A spring cylinder on a robot's shoulder hangs between two iron cheeks and tilts about 19° either way with every stroke of the arm. One pin on each side carries it.

Measured inward from a cheek's outer face, along the hole's axis:

- 0 to 50 mm: the cheek, with a reamed 40 mm hole. Its outer face has four M8 threads, 18 mm deep, on a 68 mm circle.
- 50 to 52 mm: gap.
- 53 to 73 mm: a bronze bush of 40 mm bore in the cylinder's side, in a blind pocket whose floor is at 73 mm.

The pins must also keep the cylinder from shifting sideways by more than 1 mm in all. The springs pull with up to 27 kN, shared by both pins. The bushes need fresh grease from outside, with the cylinder in place. The pins go in last, from outside. 6,000 a year.

Each pin carries 13.5 kN on a short overhang and rubs in bronze for life, so it needs a hard, smooth journal and a sure hold in the cheek. It is turned from 42CrMo4, and the journal is induction-hardened and ground to 39.94 mm.

The load acts about 13 mm beyond the cheek. That is 176 N m on a section of about 6,270 mm³, or 28 MPa. The 40 mm hole therefore leaves strength to spare, and the pressure in the bush is about 17 MPa.

The journal is 72.7 mm long, so its tip stops 0.3 mm short of the pocket's floor. The two tips hold the cylinder between them with 0.6 mm of play in all.

A 90 mm head, 12 mm thick, takes four M8 screws with their heads sunk 7 mm. It stops the pin turning and sets its depth. If the journal were ground right up to the head, the wheel would leave a radius there. The cheek's hole has only 0.03 mm of room all round, so the radius would catch its edge and hold the head off its face. The wheel therefore runs out in a turned undercut against the head, 2.5 mm wide and 0.3 mm deep. The undercut's own corner has a radius of 0.2 mm at most, so that it stays below the journal.

An M6 thread in the head takes a grease nipple. An 8 mm hole leads from it to the tip, where the grease enters the closed pocket and works back through the bush.

The part in build123d (millimetres):

```python
"""Trunnion pin. z = 0 is the cheek's outer face and z points outward, so the brief's inward depths are negative here."""

import math
from collections import namedtuple
from functools import cache
from build123d import *

LEAD = 0.5  # lead-in chamfer of bores, spigots and shaft ends
PLAY = 0.06  # comes off a pilot or a running shaft
SLOT_RUN = 2
PITCH = {4: 0.7, 6: 1, 8: 1.25, 10: 1.5, 12: 1.75, 16: 2, 20: 2.5, 24: 3}
CLEARANCE = {4: 4.5, 6: 6.6, 8: 9, 10: 11, 12: 13.5, 16: 17.5}
HEAD = {4: 7, 6: 10, 8: 13, 10: 16, 12: 18, 16: 24}
Circlip = namedtuple("Circlip", "thickness groove slot rim lug hole wide gap grams")
CIRCLIPS = {  # DIN 471, by shaft
    15: Circlip(1, 14.3, 1.1, 2.2, 3.6, 1.7, 3.4, 3.3, 0.7), 25: Circlip(1.2, 23.9, 1.3, 3, 4.4, 2, 4, 4, 1.9), 35: Circlip(1.5, 33, 1.6, 3.9, 5.6, 2.5, 5, 5, 4),
    40: Circlip(1.75, 37.5, 1.85, 4.4, 6, 2.5, 5, 5.6, 6), 55: Circlip(2, 52, 2.15, 5.4, 7.2, 2.5, 5, 6.6, 11.4),
}
BORE_CIRCLIPS = {28: Circlip(1.2, 29.4, 1.3, 2.9, 4.8, 2, 4.4, 5.8, 1.8), 35: Circlip(1.5, 37, 1.6, 3.4, 5.4, 2.5, 5, 7.4, 3.5)}  # DIN 472, by bore
PLUG_PITCH, PLUG_THREAD = 1, 11  # ports for DIN 906 M10 x 1
Gear = namedtuple("Gear", "module teeth")
SPLINES = {15: Gear(0.5, 28), 35: Gear(0.5, 68), 55: Gear(1, 53)}  # involute, 20 degrees, by shaft
SPLINE_PLAY, SPLINE_TIP = 0.03, 0.2  # off the shaft's teeth, and off the tips' diameter
CHEEK_GAP = 2
CHEEK = 50
PIN_D = 40
BUSH_POCKET = 21


def on_z(z, x=0, y=0, way=1):
    """A plane square to z; its own x is the piece's x."""
    return Plane((x, y, z), x_dir=(1, 0, 0), z_dir=(0, 0, way))


def polar(r, angle):
    return r * math.cos(math.radians(angle)), r * math.sin(math.radians(angle))


def ring(d, count, start=0):
    return [polar(d / 2, start + 360 * k / count) for k in range(count)]


Bore = namedtuple("Bore", "plane d depth lead", defaults=[LEAD])
Drilled = namedtuple("Drilled", "plane points d depth")
Reamed = namedtuple("Reamed", "plane points d depth")
Tapped = namedtuple("Tapped", "plane points d depth")
Sunk = namedtuple("Sunk", "plane points d depth")
Grooved = namedtuple("Grooved", "plane points d depth")
Slotted = namedtuple("Slotted", "plane d depth lead", defaults=[LEAD])  # for a dowel, along the plane's x
Port = namedtuple("Port", "plane points depth d", defaults=[10])  # a grease way, tapped for its plug
Turned = namedtuple("Turned", "outside inside grooves bore_grooves", defaults=[(), (), ()])
Splined = namedtuple("Splined", "d start end")
CENTRE = [(0, 0)]


def drill_depth(hole):
    return hole.depth + 2 * PITCH[hole.d]


def outline(points):
    """A polygon; a third number rounds that corner."""
    with BuildSketch() as shape:
        with BuildLine():
            Polyline(*[p[:2] for p in points], close=True)
        make_face()
        for u, v, radius in (p for p in points if any(p[2:])):
            fillet(shape.vertices().sort_by_distance((u, v, 0))[0], radius)
    return shape.sketch


def spun(points, plane=Plane.XY):
    """An outline of (radius, height) revolved about a plane's z."""
    with BuildPart() as solid:
        revolve(Plane.XZ * outline(points), Axis.Z)
    return plane * solid.part


def slab(plane, shape, height, edge=0, taper=0):
    """A sketch or outline raised from a plane, with its rims rounded."""
    with BuildPart() as solid:
        with BuildSketch(plane):
            add(outline(shape) if isinstance(shape, list) else shape)
        extrude(amount=height, taper=taper)
        if edge:
            rims = solid.edges().group_by(Axis(plane.origin, plane.z_dir))
            fillet(rims[0] + rims[-1], edge)
    return solid.part


def cutters(cut):
    """The metal that one machined feature takes away."""
    r = cut.d / 2
    if isinstance(cut, Bore):
        mouth = [(r + cut.lead, 0), (r, -cut.lead)] if cut.lead else [(r, 0)]
        return [spun([(0, 0), *mouth, (r, -cut.depth), (0, -cut.depth)], cut.plane)]
    if isinstance(cut, Slotted):
        with BuildPart() as slot:
            for width, depth, taper in ((cut.d, cut.depth, 0), (cut.d + 2 * cut.lead, cut.lead, 45)):
                with BuildSketch(cut.plane.reverse()):
                    SlotCenterToCenter(SLOT_RUN, width)
                extrude(amount=depth, taper=taper)
        return [slot.part]
    if isinstance(cut, (Tapped, Port)):
        pitch, thread, deep = (PITCH[cut.d], cut.depth, drill_depth(cut)) if isinstance(cut, Tapped) else (PLUG_PITCH, PLUG_THREAD, cut.depth)
        core = r - pitch / 2
        floor = [(r, -thread), (core, -thread), (core, -deep), (0, -deep - 0.6 * core)]
    else:
        floor = [(r, -cut.depth), (0, -cut.depth - (0 if isinstance(cut, (Sunk, Grooved)) else 0.6 * r))]
    tool = spun([(0, 0), (r, 0), *floor])
    return [cut.plane * Pos(u, v) * tool for u, v in cut.points]


def machine(cuts):
    """Takes the features out of the part that is being built."""
    for kind in (Bore, Grooved, Slotted, Sunk, Drilled, Reamed, Tapped, Port):
        if tools := [tool for cut in cuts if isinstance(cut, kind) for tool in cutters(cut)]:
            add(tools, mode=Mode.SUBTRACT)


def screw_holes(plane, points, size, depth, sink=0):
    """Clearance holes, counterbored if the heads are sunk."""
    return [Drilled(plane, points, CLEARANCE[size], depth), *([Sunk(plane, points, HEAD[size] + 2, sink)] if sink else [])]


def contour(steps, side):
    """(radius, z) along steps, with a lead-in at both ends; side is 1 outside and -1 in a bore."""
    points = [(d / 2, z) for d, start, end in steps for z in (start, end)]
    (r0, z0), (r1, z1) = points[0], points[-1]
    return [(r0 - side * LEAD, z0), (r0, z0 + LEAD), *points[1:-1], (r1, z1 - LEAD), (r1 - side * LEAD, z1)]


def spline_of(d):
    return SPLINES[min(SPLINES, key=lambda size: abs(size - d))]


def spline_flanks(gear, play, heights=(-1.25, 0)):
    """Points along each flank in turn, round a spline that has a tooth on +x."""
    side = flank(*gear, play, (*heights, 1 - SPLINE_TIP / 4 / gear.module))
    return [[polar(r, 360 * k / gear.teeth - way * half) for r, half in side[::way]] for k in range(gear.teeth) for way in (1, -1)]


@cache
def spline_section(gear, play=0):
    flanks = spline_flanks(gear, play)
    with BuildSketch() as section:
        with BuildLine():
            for points, following in zip(flanks, flanks[1:] + flanks[:1]):
                ThreePointArc(*points)
                Line(points[-1], following[0])
        make_face()
    return section.sketch


def turned(sizes):
    """A stepped shaft or sleeve with its circlip grooves and splines."""
    outside = contour(sizes.outside, 1)
    inside = contour(sizes.inside, -1) if sizes.inside else [(0, outside[0][1]), (0, outside[-1][1])]
    with BuildPart() as shaft:
        revolve(Plane.XZ * outline(outside + inside[::-1]), Axis.Z)
        for d, z in sizes.grooves:
            with BuildSketch(on_z(z)):
                Circle(d / 2 + 1)
                Circle(CIRCLIPS[d].groove / 2, mode=Mode.SUBTRACT)
            extrude(amount=CIRCLIPS[d].slot, mode=Mode.SUBTRACT)
        for d, z in sizes.bore_grooves:
            with BuildSketch(on_z(z)):
                Circle(BORE_CIRCLIPS[d].groove / 2)
            extrude(amount=BORE_CIRCLIPS[d].slot, mode=Mode.SUBTRACT)
        for d, start, end in (step for step in sizes.outside if isinstance(step, Splined)):
            with BuildSketch(on_z(start)):
                Circle(d / 2 + 1)
                add(spline_section(spline_of(d), SPLINE_PLAY), mode=Mode.SUBTRACT)
            extrude(amount=end - start, mode=Mode.SUBTRACT)
        for d, start, end in (step for step in sizes.inside if isinstance(step, Splined)):
            add(slab(on_z(start), spline_section(spline_of(d)), end - start), mode=Mode.SUBTRACT)
    return shaft.part


def flank(module, teeth, backlash, heights=(-0.9, -0.5, 0, 0.5, 1.1)):
    """(radius, half angle of the tooth) up an involute of 20 degrees, at heights in modules over the pitch circle."""
    pitch, pressure = module * teeth / 2, math.radians(20)
    base = pitch * math.cos(pressure)
    half = (math.pi * module / 2 - backlash) / (2 * pitch) + math.tan(pressure) - pressure
    radii = [pitch + module * k for k in heights]
    rolls = [math.acos(min(base / r, 1)) for r in radii]
    return [(r, math.degrees(half - math.tan(a) + a)) for r, a in zip(radii, rolls)]


TRUNNION_BOLTS = ring(68, 4, 45)
TRUNNION_HEAD = 12
TRUNNION_REACH = CHEEK + CHEEK_GAP + BUSH_POCKET - 0.3  # the two greased tips hold the case between them
TRUNNION_UNDERCUT = (2.5, 0.3)  # width and depth; the grinding wheel runs out in it, and its corner's radius is 0.2 at most, to clear the hole's edge
TRUNNION_PIN = Turned([(PIN_D - PLAY, -TRUNNION_REACH, -TRUNNION_UNDERCUT[0]), (PIN_D - PLAY - 2 * TRUNNION_UNDERCUT[1], -TRUNNION_UNDERCUT[0], 0), (90, 0, TRUNNION_HEAD)])
TRUNNION_PIN_CUTS = screw_holes(on_z(TRUNNION_HEAD), TRUNNION_BOLTS, 8, TRUNNION_HEAD, 7)
TRUNNION_GREASE = [Tapped(on_z(TRUNNION_HEAD), CENTRE, 6, 8), Drilled(on_z(-TRUNNION_REACH, way=-1), CENTRE, 8, TRUNNION_REACH + 2)]

with BuildPart() as pin:
    add(turned(TRUNNION_PIN))
    machine(TRUNNION_PIN_CUTS + TRUNNION_GREASE)

result = pin.part
```
